This lever, one of a pair on a common shaft, lifts and tips the tray of a parcel robot; 2,400 are needed a year. The shaft is a 22 mm hexagon whose corners are turned to 24 mm over the 5 mm where the lever sits, and the two must stay in line with each other for life. The tray's pin runs 100 mm away in a flanged polymer bush, 10 mm outside and 5 mm long under its flange. If the tray jams, one lever may take the drive's full 28 N·m; at the end of its swing it must come to rest against a fixed 10 mm bar whose centre is then 36.0 mm along the line of centres and 19.5 mm to one side. The hall is indoors and dusty.

For two levers to stay in line for life there must be no play at the shaft, so they are welded to it. That calls for a weldable steel: S355, 5 mm thick to suit the bush.

The outline is one laser cut: a hub of 17 mm radius, an eye of 10 mm radius, and straight flanks that touch both. The stop bar fixes the hub's size, because the flank must pass 5 mm from the bar's centre. A straight flank also gives the bar a clean line to meet.

A jam puts 28 / 0.1 = 280 N on the eye. Beside the hub the lever is 32 mm deep, and the stress is 280 × 88 / 875 = 28 MPa.

The shaft's hole follows the hexagon with its turned corners, 0.2 mm larger, so the lever slips on and finds its angle roughly. The turned corners leave flats only 9.6 mm long, on which it can still turn by 0.1 / 4.8, or 1.2°, either way: 2.1 mm at the eye. So a jig with a pin through both eyes holds the pair in line while they are welded. The eye is reamed to 10 mm afterwards, since welding would pull a finished bore out of line. Zinc plating keeps off rust.

CAD program (CadQuery, mm):

```python
"""Crank."""

import math
import cadquery as cq

CRANK_L = 100
LINK_T = 5
CRANK_HUB_R = 17
CRANK_EYE_R = 10
BUSH_OD = 10
HEX_AF, CRANK_SEAT, CRANK_PLAY = 22, 24, 0.2  # each crank sits on the hexagon where its corners are turned off, and is welded there


def lever_outline(length, hub, eye):
    """A lever along x, from a round hub at the origin to a round eye."""
    sine = (hub - eye) / length
    cosine = math.sqrt(1 - sine * sine)
    return (
        cq.Workplane("XY")
        .moveTo(hub * sine, -hub * cosine)
        .lineTo(length + eye * sine, -eye * cosine)
        .threePointArc((length + eye, 0), (length + eye * sine, eye * cosine))
        .lineTo(hub * sine, hub * cosine)
        .threePointArc((-hub, 0), (hub * sine, -hub * cosine))
        .close()
    )


def crank_seat(thickness, play=0.0):
    """The hexagon with its corners turned off."""
    corner_r = (HEX_AF + play) / 2 / math.cos(math.pi / 6)
    corners = [
        (corner_r * math.cos(math.radians(a)), corner_r * math.sin(math.radians(a)))
        for a in range(0, 360, 60)
    ]
    turned = cq.Workplane("XY").circle((CRANK_SEAT + play) / 2).extrude(thickness)
    return cq.Workplane("XY").polyline(corners).close().extrude(thickness).intersect(turned)


crank = (
    lever_outline(CRANK_L, CRANK_HUB_R, CRANK_EYE_R)
    .moveTo(CRANK_L, 0)
    .circle(BUSH_OD / 2)
    .extrude(LINK_T)
    .cut(crank_seat(LINK_T, CRANK_PLAY))
)

result = crank
```
